The tank of a sprayer drone ends in an upright HDPE spout, 56 mm outside, with a flat end face bored to 48 mm. It is straight for 8 mm below that face, then it bends. Give that end a threaded mouth for the cap. z = 0 is the end face, z upward.

The cap has an M60 x 4 female thread. It presses a flat ring, 48 to 59.6 mm across, on the mouth's top face. When it is tight its skirt ends 17.3 mm below that face, and it must not touch anything else first. The clear opening has to be at least 40 mm for quick filling.

The joint to the spout may never leak crop chemicals. Liquid presses with 0.05 bar in hard manoeuvres, and the crew leans on the mouth with cans and funnels. 200 a year.

A leak-free joint to HDPE means a weld, since glue hardly holds on it, so the neck is HDPE too. It is spun on the spout until the faces melt together. Being round, it is simply turned from bar; 200 a year don't call for a mould.

A skirt, 63 mm outside and 7 mm deep, goes over the spout. It centres the neck while it spins and takes the knocks from cans. Its bore is 56.5 mm, which gives 0.25 mm of room all round and leaves 3.25 mm of wall. At 56 mm, the same as the spout, it would bind and melt at its sides before the end faces meet. The ring between 48 and 56 mm is the weld face. The bore keeps the spout's full 48 mm.

The mouth is 22 mm high. Its top 14 mm carry the M60 x 4 thread. Below that a relief, 55 mm across and 6 mm wide, lets the tool run out, with 3.5 mm of wall left. The shoulder lies at z = 2 and the cap's skirt stops at z = 4.7, so the cap tightens on its seal and not on the shoulder.

CAD program (build123d, mm):

```python
"""Filler neck. It is spun on the end of the spout, at z = 0, until it welds."""

from build123d import *

LEAD_IN = 0.4
SPOUT_D = 56
SKIRT_GAP = 0.5  # on the diameter, so that the skirt turns freely on the spout
FILLER_D = 60
FILLER_BORE = 48
FILLER_H = 22
SKIRT_D = 63
SKIRT_H = 7
SHOULDER_T = 2
RELIEF_D = 55
RELIEF_W = 6


def turned(profile, axis=Axis.Z):
    """A solid of revolution from its (radius, length) corners."""
    with BuildPart() as body:
        with BuildSketch(Plane.XZ):
            Polygon(*(profile if axis == Axis.Z else [(x, r) for r, x in profile]), align=None)
        revolve(axis=axis)
    return body.part


bore, socket, skirt, relief, crest = [d / 2 for d in (FILLER_BORE, SPOUT_D + SKIRT_GAP, SKIRT_D, RELIEF_D, FILLER_D)]

result = turned([(bore, 0), (socket, 0), (socket, LEAD_IN - SKIRT_H), (socket + LEAD_IN, -SKIRT_H), (skirt, -SKIRT_H), (skirt, SHOULDER_T), (relief, SHOULDER_T),
               (relief, SHOULDER_T + RELIEF_W), (crest, SHOULDER_T + RELIEF_W), (crest, FILLER_H), (bore, FILLER_H)])
```
